A robot's base axis is driven by a 5 mm pitch round-tooth belt, 15 mm wide, from a 22-tooth motor pulley with a flange on each side. The driven pulley must turn at half the motor's speed, up to about 3,200 rpm, with peaks of 7.6 N m. Heights are from the belt's middle, upward. The pulley drives a reducer's input ring, whose face looks down at 33.5 mm; the ring is 54 mm across outside and has six M4 threads on a 45 mm circle. From 28.5 to 40.5 mm the pulley has to pass through a 62 mm hole in the base. A tube 34 mm in diameter, which turns only as slowly as the robot, runs down the middle with cables in it. The screws can only be driven from below. The motor starts and stops all day, so keep inertia low. We build 500 a year.

Half speed from 22 teeth means 44, which gives 68.9 mm over the teeth. The belt runs well below the input ring, so the pulley is a toothed rim with a thin sleeve rising from it. It is turned from 7075 bar, with the grooves milled between the two chuckings, then anodised against wear. Aluminium keeps the inertia down.

The sleeve is 60 mm outside and 54 mm inside, and clears the base's hole by 1 mm all round. At its top a 3 mm lip fits over the input ring and centres the pulley. Just below, a 5 mm web takes six M4 screws. The 54 mm bore is open underneath, so heads and key go straight up to them.

The web's 36 mm hole leaves 1 mm round the cable tube. The teeth are 17 mm long for the 15 mm belt and have no flanges, so the grooves can be cut straight through. The motor pulley's two flanges hold the belt at that end only. On upright shafts the driven pulley should have a flange below as well, since the belt has just 1 mm to spare before it creeps off the teeth. As drawn it has none, and that must change: turn a step 62 mm across and 2 mm long under the teeth, and after anodising press and glue a 2 mm aluminium ring on it, 76 mm across outside. The step lies inside the grooves' 64.6 mm floor, so they can still be cut straight through.

The part in CadQuery (millimetres):

```python
"""Trunk pulley."""

import math
import cadquery as cq

CLEAR = {3: 3.4, 4: 4.5, 5: 5.5, 6: 6.6, 8: 9, 10: 11}


def broken(profile):
    """A turned profile (r, z) with its chamfers drawn out; a third number is the chamfer at that corner."""
    out = []
    for k, (r, z, *c) in enumerate(profile):
        if not c:
            out.append((r, z))
            continue
        for r1, z1, *_ in (profile[k - 1], profile[(k + 1) % len(profile)]):
            run = math.hypot(r1 - r, z1 - z)
            out.append((r + (r1 - r) * c[0] / run, z + (z1 - z) * c[0] / run))
    return out


GEAR_HEIGHT = 25  # of the output face
GEAR_INPUT = (54, 32, 45, 4)  # diameter, z of its face, bolt circle, screw

PITCH, DRIVEN = 5, 44
LAND, WIDE, DEEP = 0.572, 3.2, 2.16  # the land from the pitch line, a groove's width and depth
PITCH_RADIUS = DRIVEN * PITCH / math.tau
TIP = PITCH_RADIUS - LAND

BOSS_TOP = 186.5
TRUNK_FACE = BOSS_TOP - 2.5
TRUNK_SEAT = TRUNK_FACE + GEAR_HEIGHT
TRUNK_BELT = 143.5
TRUNK_INLET = TRUNK_SEAT - GEAR_INPUT[1] - TRUNK_BELT  # the pulley's hub reaches up to the reducer's input
TRUNK_PULLEY = [(18, TRUNK_INLET - 5, 0.5), (27, TRUNK_INLET - 5), (27, -8.5, 0.5), (TIP, -8.5), (TIP, 8.5), (30, 8.5),
                (30, TRUNK_INLET + 3, 0.5), (27, TRUNK_INLET + 3, 0.5), (27, TRUNK_INLET), (18, TRUNK_INLET, 0.5)]

# z = 0 is the middle of the belt
pulley = cq.Workplane("XZ").polyline(broken(TRUNK_PULLEY)).close().revolve(360, (0, 0), (0, 1))

# The grooves, the first on +x
grooves = (
    cq.Workplane("XY", origin=(0, 0, -8.5))
    .polarArray(TIP - DEEP + WIDE, 0, 360, DRIVEN)
    .slot2D(2 * WIDE, WIDE)
    .extrude(17)
)

holes = (
    cq.Workplane("XY", origin=(0, 0, TRUNK_INLET))
    .polarArray(GEAR_INPUT[2] / 2, 0, 360, 6)
    .circle(CLEAR[GEAR_INPUT[3]] / 2)
    .extrude(-6)
)

result = pulley.cut(grooves).cut(holes)
```
